This part holds the shoulder servo of a desktop arm on its turning disc; positions are in mm from the turning axis, with z up from the disc and y to the rear. The servo's case lies with its output along x at z 18, its end faces at x 18.75 and -21.25, its underside at z 8 and its tail at y 30; each end face has M2 holes at y 27.3, z 10.5 and 25.5. A 13 mm collar stands 2.5 mm out of the right face, and a 20 mm idler disc turns on the same axis 0.8 mm off the left one. M2 screws at (±5, -7) and (±12.5, 22) hold the part to the disc, where an 18 mm grommet flange sits at (0, 21). The servo stalls at 2.45 N m, any slip at its screws shows at the end of a 360 mm arm, and 2,000 are needed a year.

The servo offers screw holes only at its tail, on two opposite faces, so a U-shaped channel reaches both. It is laser-cut and folded from 1.52 mm 5052 and anodised blue. Its inside is 40.2 mm wide, 0.2 more than the case, and the screws draw the walls in.

At stall the four screws each carry 2.45 / (4 x 0.0075) = 82 N in shear. Their holes are drilled in a jig to 2.05 mm. Ordinary 2.4 mm holes would let the servo tilt by 1.5° either way once the joint slipped, or nearly 10 mm at the arm's end.

The walls are 29 mm high at the rear, round the screws. In front they drop to 7.5 mm, which passes 0.5 mm under the idler disc and well under the collar. A 19 mm slot, open to the rear, clears the grommet. Two more 2.4 mm holes in each wall are spare.

CAD program (FreeCAD, mm):

```python
"""Shoulder cradle."""

import FreeCAD as App
import Part
from FreeCAD import Vector

SHOULDER_RISE = 18  # shoulder axis above the turning disc
SHEET, BEND_R = 1.52, 1.6  # sheet thickness, and inside radius of the bends
BEND_OUT = SHEET + BEND_R
CLEAR_M2 = 2.4
FITTED_M2 = 2.05
FOLD_PLAY = 0.2  # a channel is folded so much wider than what goes into it; its screws draw the walls in
HORN_RISE = 5.3  # outer face of the servo's driven horn, above the collar
IDLER_T = 4.5
IDLER_GAP = HORN_RISE - IDLER_T
BIG_TAIL = 30
BIG_H = 40
BIG_COLLAR = 2.5
BIG_HOLE_X = 7.5
BIG_HOLE_TAIL = 27.3
BIG_FORK = (BIG_H + BIG_COLLAR + HORN_RISE + IDLER_GAP + IDLER_T) / 2
BIG_TOP = BIG_FORK - HORN_RISE - BIG_COLLAR  # x of the case's two faces
BIG_BACK = BIG_TOP - BIG_H
TURRET_LEAD = (0, 21)  # centre of the grommet, where leads come up through the disc
GROMMET_HOLE = 14
GROMMET_LIP = 2
CRADLE_FRONT, CRADLE_LIP, CRADLE_H, CRADLE_STEP = -12, 7.5, 29, (11, 15)
CRADLE_SCREWS = [(s * x, y) for x, y in ((5, -7), (12.5, 22)) for s in (1, -1)]
CRADLE_NOTCH = GROMMET_HOLE + 2 * GROMMET_LIP + 1
CRADLE_SPARES = [(25.5, 18), (19, 11)]


def near(shape, *points):
    """The edges of a shape whose middles lie nearest to the points."""
    return [min(shape.Edges, key=lambda e: e.CenterOfMass.distanceToPoint(p)) for p in points]


def side_holes(places, d):
    """Cylinders along x, through both walls, at places (y, z)."""
    return [Part.makeCylinder(d / 2, 2 * BIG_H, Vector(-BIG_H, y, z), Vector(1, 0, 0)) for y, z in places]


def block(x0, x1, z, r):
    """Block as long as the cradle, from z upwards, with its two long bottom edges rounded."""
    length = BIG_TAIL - CRADLE_FRONT
    box = Part.makeBox(x1 - x0, length, CRADLE_H, Vector(x0, CRADLE_FRONT, z))
    middle = CRADLE_FRONT + length / 2
    return box.makeFillet(r, near(box, Vector(x0, middle, z), Vector(x1, middle, z)))


left, right = BIG_BACK - FOLD_PLAY - SHEET, BIG_TOP + SHEET
cradle = block(left, right, 0, BEND_OUT).cut(block(left + SHEET, right - SHEET, SHEET, BEND_R))

corners = [(BIG_TAIL, CRADLE_H), (CRADLE_STEP[1], CRADLE_H), (CRADLE_STEP[0], CRADLE_LIP), (CRADLE_FRONT, CRADLE_LIP)]
outline = [(CRADLE_FRONT, -1), (BIG_TAIL, -1), *corners, (CRADLE_FRONT, -1)]
side = Part.Face(Part.makePolygon([Vector(-BIG_H, y, z) for y, z in outline])).extrude(Vector(2 * BIG_H, 0, 0))
side = side.makeFillet(1.5, near(side, *[Vector(0, y, z) for y, z in corners]))
cradle = cradle.common(side)

cutters = side_holes([(BIG_HOLE_TAIL, SHOULDER_RISE + s * BIG_HOLE_X) for s in (1, -1)], FITTED_M2)  # the screws carry the arm in shear: 82 N each at stall, 40 MPa
cutters += side_holes(CRADLE_SPARES, CLEAR_M2)
cutters += [Part.makeCylinder(CLEAR_M2 / 2, SHEET + 2, Vector(x, y, -1)) for x, y in CRADLE_SCREWS]

# notch for the grommet, open at the tail
r = CRADLE_NOTCH / 2
x, y = TURRET_LEAD
a, b = Vector(x - r, y, -1), Vector(x + r, y, -1)
c, d = Vector(x + r, BIG_TAIL + 5, -1), Vector(x - r, BIG_TAIL + 5, -1)
notch = Part.Wire([
    Part.Arc(a, Vector(x, y - r, -1), b).toShape(),
    Part.LineSegment(b, c).toShape(),
    Part.LineSegment(c, d).toShape(),
    Part.LineSegment(d, a).toShape(),
])
cutters.append(Part.Face(notch).extrude(Vector(0, 0, SHEET + 2)))

for cutter in cutters:
    cradle = cradle.cut(cutter)

result = cradle.removeSplitter()
Part.show(result)
```
